The battery of a crop-spraying drone lies in an open bay on top of the liquid tank. This part carries it there. All positions are from the part's centre, x toward the tail.

- Battery: 193 mm along x, 154 mm across, 65 mm high, 3.98 kg. It presses down with 117 N in a hard landing.
- A self-adhesive anti-slip pad, 193 mm along x, 150 mm across and 1.5 mm thick, is stuck on this part under the battery.
- Two hook-and-loop straps, 20 mm wide and 1.2 mm thick, go round the battery and under this part, at x ±45 mm.
- Four M5 threaded bosses, at x ±80 and y ±87 mm, stand 2 mm above the bay's floor. Moulding may shift them by 0.5 mm.
- The floor runs from x -112 to +116 mm and is 214 mm wide, with 23 mm corner radii.
- Rain and spilled chemicals must run through to the floor.
- The drone is over its weight target, so save grams.
- 200 a year.

The bosses already form a level seat, so the tray can be a flat sheet: 2 mm 6061, laser cut, tumbled so that its edges don't cut the straps, and anodised.

It measures 204 x 190 mm with 12 mm corners. That covers the battery's footprint, reaches all four bosses and stays inside the bay. The screw holes are 6.5 mm for M5, which takes up the shift of moulded bosses.

Four strap slots, 25 x 4 mm, lie right at the battery's sides, so the straps pull straight down. Below the tray, the 1.2 mm strap fits the 2 mm gap.

Sixteen slots of 58 x 14 mm save about 66 g. The pad and the battery cover them, so liquid runs to the floor over the tray's edges and through the strap slots. The bars between them are 8 mm wide. If a hard landing bends the tray, it comes to rest on the bay's floor after at most 2 mm.

CAD program (FreeCAD, mm):

```python
"""Battery tray."""

import FreeCAD as App
import Part
from FreeCAD import Vector

SIDES = (1, -1)
CLEAR = {3: 3.4, 4: 4.5, 5: 5.5}  # clearance holes, ISO 273 medium
TRAY_L = 204
TRAY_W = 190
TRAY_T = 2
TRAY_HOLES = [(a * 80, b * 87) for a in SIDES for b in SIDES]
PACK_W = 154
STRAP_X, STRAP_W, STRAP_T = 45, 20, 1.2


def slot(centers, width):
    """Slot along x, centred on the origin, as deep as the tray."""
    x, r = centers / 2, width / 2
    wire = Part.Wire([
        Part.LineSegment(Vector(-x, -r, 0), Vector(x, -r, 0)).toShape(),
        Part.Arc(Vector(x, -r, 0), Vector(x + r, 0, 0), Vector(x, r, 0)).toShape(),
        Part.LineSegment(Vector(x, r, 0), Vector(-x, r, 0)).toShape(),
        Part.Arc(Vector(-x, r, 0), Vector(-x - r, 0, 0), Vector(-x, -r, 0)).toShape(),
    ])
    return Part.Face(wire).extrude(Vector(0, 0, TRAY_T))


tray = Part.makeBox(TRAY_L, TRAY_W, TRAY_T, Vector(-TRAY_L / 2, -TRAY_W / 2, 0))
corners = [e for e in tray.Edges if e.BoundBox.ZLength > TRAY_T / 2]
tray = tray.makeFillet(12, corners)

cuts = [Part.makeCylinder(CLEAR[5] / 2 + 0.5, TRAY_T, Vector(x, y, 0))
        for x, y in TRAY_HOLES]

strap_slot = slot(STRAP_W + 1, 4)
for a in SIDES:
    for b in SIDES:
        cuts.append(strap_slot.translated(
            Vector(a * STRAP_X, b * (PACK_W + STRAP_T) / 2, 0)))

vent = slot(58 - 14, 14).rotated(Vector(0, 0, 0), Vector(0, 0, 1), 90)
for i in range(8):
    for b in SIDES:
        cuts.append(vent.translated(Vector((i - 3.5) * 22, b * 35, 0)))

result = tray.cut(cuts)
Part.show(result)
```
